At each end of a robot's base turn a sliding dog runs along a 30 mm bar into a buffer, and this part stands behind the buffer to absorb the arm's energy once, after which it is renewed. It slips over the bar between two loose rings of 50 mm outside diameter, which can be given any spigot to centre it; up to 110 mm of the bar's length is free for it and the rings, and a fork with a 56 mm slot straddles the bar. It must bear 42 kN from the drive again and again without yielding, then take 10.5 kJ in a crash while the structure behind it sees no more than about 170 kN, in a dry hall, and 800 are needed a year.

A thin steel tube that folds like a concertina takes much energy at a nearly even force and needs no machining. It is sawn from seamless, normalised S355 tube, 50 mm outside with a 3 mm wall and 100 mm long, and painted. It matches the rings, clears the bar by 7 mm all round and passes through the fork's slot.

The section is 443 mm², so the drive's 42 kN gives 95 MPa, well below yield. Folding should run at about 150 kN over 72 mm, which absorbs 10.8 kJ against the 10.5 asked.

Two things need a crush test: that mean force, which is an estimate, and the first peak. At the minimum yield of 355 MPa the peak is already 157 kN, and a stronger batch could pass 170. No holes or notches are cut; both ends are plain and square, so that the load enters evenly.

The model, in CadQuery:

```python
"""Crush tube."""

import cadquery as cq

BUFFER_D = 50
CRUSH_T = 3
CRUSH_L = 100


def plain_tube(d, wall, length):
    return cq.Workplane("XY").circle(d / 2).circle(d / 2 - wall).extrude(length)


result = plain_tube(BUFFER_D, CRUSH_T, CRUSH_L)
```
